A gearbox has a bore left open at the end of its motor tunnel. It needs a permanent closure that keeps grease in and flux dust out.

- The bore is 24 H7, straight through an aluminium plate 10 thick. The datum is the bore's axis at the plate's outer face.
- Inside, a turning shaft ends 22 behind that face.
- Outside, the wall of a gear cover stands 22.3 from the axis.
- There is no pressure, only vibration and the odd knock.
- The outer face is in plain view.
- 200 a year.

Nothing pushes on this closure, so a press fit is enough and saves screws and a gasket. I turn it from aluminium bar, the same metal as the plate, so that the fit does not slacken as the gearbox warms.

The shank is 24.06, which gives up to 0.06 of interference. It is 8 long, so it grips most of the plate's 10 mm and stays well clear of the shaft end. A 1 mm chamfer leads it in.

The head, 42 across and 4 thick, stops the plug at the right depth and covers the edge of the bore. Its radius of 21 leaves 1.3 to the gear cover. The rim is chamfered by 1 mm too, since it is on show and within reach of a hand.

CAD program (CadQuery, mm):

```python
"""End plug."""

import cadquery as cq

TUNNEL_D = 24

result = (
    cq.Workplane("XY")
    .circle(42 / 2)
    .extrude(4)
    .faces("<Z")
    .workplane()
    .circle((TUNNEL_D + 0.06) / 2)
    .extrude(8)
    .faces("<Z or >Z")
    .edges()
    .chamfer(1)
)
```
